A ring is needed between the pole and the body of a pneumatic gripper, to keep the pole pressed outwards without rattle, to let release air into the cylinder, and to catch the piston if its main stop gives too far. Taking the pole's flat seat as z = 0, the seat runs from a 24 mm bore to a 27.2 mm wall that is 0.5 mm high; the body's shoulder faces it at z = 1.3 mm, from 25.6 mm diameter outwards, and the piston's step, 23.2 to 24.7 mm across, normally stops at z = 1.7. Air at up to 0.6 MPa arrives outside the ring through a 1.5 mm hole, at any angle to the ring, and 3,000 are needed a year.

The ring is squeezed for its whole life and may take a blow, so it is TPU. Injection moulding forms the air slits in the same shot, and the mould parts at their floor.

It measures 27 mm outside and 24 mm inside, so it lies wholly on the pole's seat. At 1.5 mm thick, its rim is squeezed 0.2 mm by the body's shoulder, which takes up the pole's play. Its free inner edge stands 0.2 mm below the piston's step, so it works only as a reserve.

Four slits, 2 mm wide and 0.7 mm deep, cross the top. Squeezed, about 0.5 mm of their depth stays open: 4 x 2 x 0.5 = 4 mm², over twice the 1.8 mm² of the air hole. Air can run round the outside to reach them, so the ring needs no set angle.

The model, in build123d:

```python
"""Lower damper."""

from build123d import *

BORE = 25
EDGE = 0.3  # lead-in chamfer, 45 degrees
POLE_BORE = 24
DAMPER_T = 1.5
LOWER_DAMPER_D = 27  # lies wholly on the outer pole's flat seat
LOWER_DAMPER_SLITS = 4  # let the release air into the bore
LOWER_DAMPER_SLIT_W = 2
LOWER_DAMPER_SLIT_DEPTH = 0.7
DOWN = (Align.CENTER, Align.CENTER, Align.MAX)


def rims(builder, *places):
    """The circular edges about the z axis at each (diameter, height)."""
    circles = builder.edges().filter_by(GeomType.CIRCLE)
    return [e for e in circles for d, z in places if abs(2 * e.radius - d) < 1e-4 and (e.arc_center - Vector(0, 0, z)).length < 1e-4]


def half_section(*steps, bores=()):
    """Half section of a turned piece on the XZ plane. Steps and bores are (diameter, from, to)."""
    with BuildSketch(Plane.XZ) as half:
        for mode, bands in ((Mode.ADD, steps), (Mode.SUBTRACT, bores)):
            for d, z0, z1 in bands:
                with Locations((0, z0)):
                    Rectangle(d / 2, z1 - z0, align=Align.MIN, mode=mode)
    return half.sketch


with BuildPart() as damper:
    revolve(half_section((LOWER_DAMPER_D, 0, DAMPER_T), bores=[(POLE_BORE, 0, DAMPER_T)]), Axis.Z)
    chamfer(rims(damper, (LOWER_DAMPER_D, 0)), EDGE)
    with Locations((0, 0, DAMPER_T)), PolarLocations(BORE / 2, LOWER_DAMPER_SLITS, start_angle=180 / LOWER_DAMPER_SLITS):
        Box(LOWER_DAMPER_D - POLE_BORE, LOWER_DAMPER_SLIT_W, LOWER_DAMPER_SLIT_DEPTH, align=DOWN, mode=Mode.SUBTRACT)

result = damper.part
```
